- Guides a cable bundle where it leaves a folding hinge's fixed half on a drone arm.
- Datum: the flat mouth of the fork.
- The fork's bore is 24 mm. A groove of 27 mm diameter, 4 wide, has its middle 8 mm inside the mouth.
- The bundle is a braided sleeve of 11 mm with two power leads and a signal lead. It must be held in the middle and not slide here.
- Just outside, the bundle bends up to 110 degrees each time the arm is folded.
- The moving tongue passes 1 mm in front of the mouth, so nothing may stick out.
- It is pushed in by hand and must stay when the cables are pulled through.
- Outdoors, spray mist, frost to summer heat. 1,800 a year.

Something soft has to stand between a braided sleeve and a machined edge, so this is a moulded EPDM ring, which bears weather and water.

It is 16 mm long, centred on the groove, and so ends flush with the mouth, clear of the tongue. The outside is 24.6 mm for a 24 mm bore; the squeeze holds it still. A bead of 27.6 mm snaps into the groove and takes the pull of the cables. The bead's flanks slope, so it can be pushed in by thumb.

The hole is 11 mm, the size of the sleeve, and the squeeze from outside closes it a little for grip. Both mouths are rounded with a 3 mm radius, because the bundle leans on that edge at every fold. The ring is symmetrical end to end and can't be fitted the wrong way round.

CAD program (FreeCAD, mm):

```python
"""Fork liner. Grips the braided sleeve in the middle of the fork's mouth, clear of the tongue's plates; z = 0 is the middle of its bead."""

import FreeCAD as App
import Part
from FreeCAD import Vector

FORK_BORE = 24
BRAID_D = 11
LINER_L, LINER_GRIP, LINER_R, LINER_BEAD = 16, 0.6, 3, (27, 4)  # the rubber liner in the fork's mouth; its bead snaps into a groove


def turned(points):
    """Revolves an outline about Z: (radius, z)."""
    outline = Part.makePolygon([Vector(r, 0, z) for r, z in [*points, points[0]]])
    return Part.Face(outline).revolve(Vector(0, 0, 0), Vector(0, 0, 1), 360)


throat, outside, bead, half = BRAID_D / 2, (FORK_BORE + LINER_GRIP) / 2, (LINER_BEAD[0] + LINER_GRIP) / 2, LINER_BEAD[1] / 2
side = [(bead, half - 1), (outside, half), (outside, LINER_L / 2 - 1), (outside - 1, LINER_L / 2), (throat, LINER_L / 2)]
liner = turned([*side, *((r, -z) for r, z in reversed(side))])
throat_edges = [e for e in liner.Edges if isinstance(e.Curve, Part.Circle) and abs(e.Curve.Radius - throat) < 1e-6]
liner = liner.makeFillet(LINER_R, throat_edges)

result = liner
Part.show(result)
```
